Children hang toy bridles, up to 10 N each with straps bundled 10 mm thick, on hooks along the front rail of a rack, and a parent fits or removes each hook by hand from above. The rail is 6 mm thick and has a notch 6.1 mm wide and 6 mm deep in its top edge for each hook; from the middle of the notch's floor, the rail's lower edge is 24 mm down, and a shelf meets the rail's rear face with its top 6 mm down. The hook may stand up to 45 mm in front of the rail, must survive 15 N and should stay put when empty; 4,500 are needed a year.

A flat hook of 6 mm plywood fits the 6.1 mm notch, which keeps it upright. The laser cuts it from offcuts, and the crossed plies leave no short grain in the J.

It straddles the rail. The gap is 6.1 mm at the notch's floor and closes to 5.9 mm near the heel's tip, so it grips the 6 mm rail by 0.1 mm. The heel ends 0.2 mm above the shelf. In front, the shank lies on the rail right down to its lower edge, so a hanging load presses the hook on.

The throat is 12 mm wide for 10 mm of strap, and the nose rises 16 mm above its floor. The whole hook is 50 mm tall and stands 34 mm proud. The corners that hands and straps touch have 1 to 2 mm radii.

The bridge is 8 mm deep: 6 mm fills the notch and 2 mm stands above. At 15 N and 27 mm, 405 N·mm / 64 mm³ = 6.3 MPa. A hard sideways knock remains its weak point.

The part in FreeCAD (millimetres):

```python
"""Hook. The origin lies in the middle of the notch's floor; the nose points to -X."""

import FreeCAD as App
import Part
from FreeCAD import Vector

PLY = 6
PLAY = 0.2  # the gap's widening toward the notch's floor, and the heel's height above the shelf
GRIP = 0.1  # interference of the hook on the rail
LEAD_IN = 0.5  # chamfer inside the heel's tip, which starts the hook over the rail
RAIL_HEIGHT = 30
LIP = (RAIL_HEIGHT - PLY) / 2  # above the shelf
NOTCH = LIP / 2  # hook and rail are halved into each other
HOOK_HEIGHT, HOOK_FLOOR = 50, 12
BRIDGE = 8  # over the notch's floor
SHANK, THROAT, NOSE, HEEL = 12, 12, 10, 14
NOSE_HEIGHT, NOSE_ROUND, HOOK_ROUND = 28, 2, 1

jaw = (PLY - GRIP) / 2
shank = -PLY / 2 - SHANK
nose = shank - THROAT - NOSE
heel = PLY / 2 + HEEL
sole = NOTCH - LIP + PLAY  # the heel leans in, and grips the rail just above the shelf
bottom = BRIDGE - HOOK_HEIGHT
floor = bottom + HOOK_FLOOR
tip = bottom + NOSE_HEIGHT

outline = [
    (shank, BRIDGE), (shank, floor), (nose + NOSE, floor), (nose + NOSE, tip), (nose, tip),
    (nose, bottom), (-jaw, bottom), (-jaw, 0), (jaw + PLAY, 0), (jaw, sole + LEAD_IN),
    (jaw + LEAD_IN, sole), (heel, sole), (heel, BRIDGE),
]
points = [Vector(x, y, -PLY / 2) for x, y in outline]
hook = Part.Face(Part.makePolygon(points + points[:1])).extrude(Vector(0, 0, PLY))

for level, radius in ((BRIDGE, HOOK_ROUND), (tip, NOSE_ROUND), (floor, HOOK_ROUND), (bottom, HOOK_ROUND)):
    # only the edges along Z have their middle at Z = 0
    edges = [
        e for e in hook.Edges
        if abs(e.CenterOfMass.z) < 1e-4 and abs(e.CenterOfMass.y - level) < 1e-4
    ]
    hook = hook.makeFillet(radius, edges)

result = hook
Part.show(result)
```
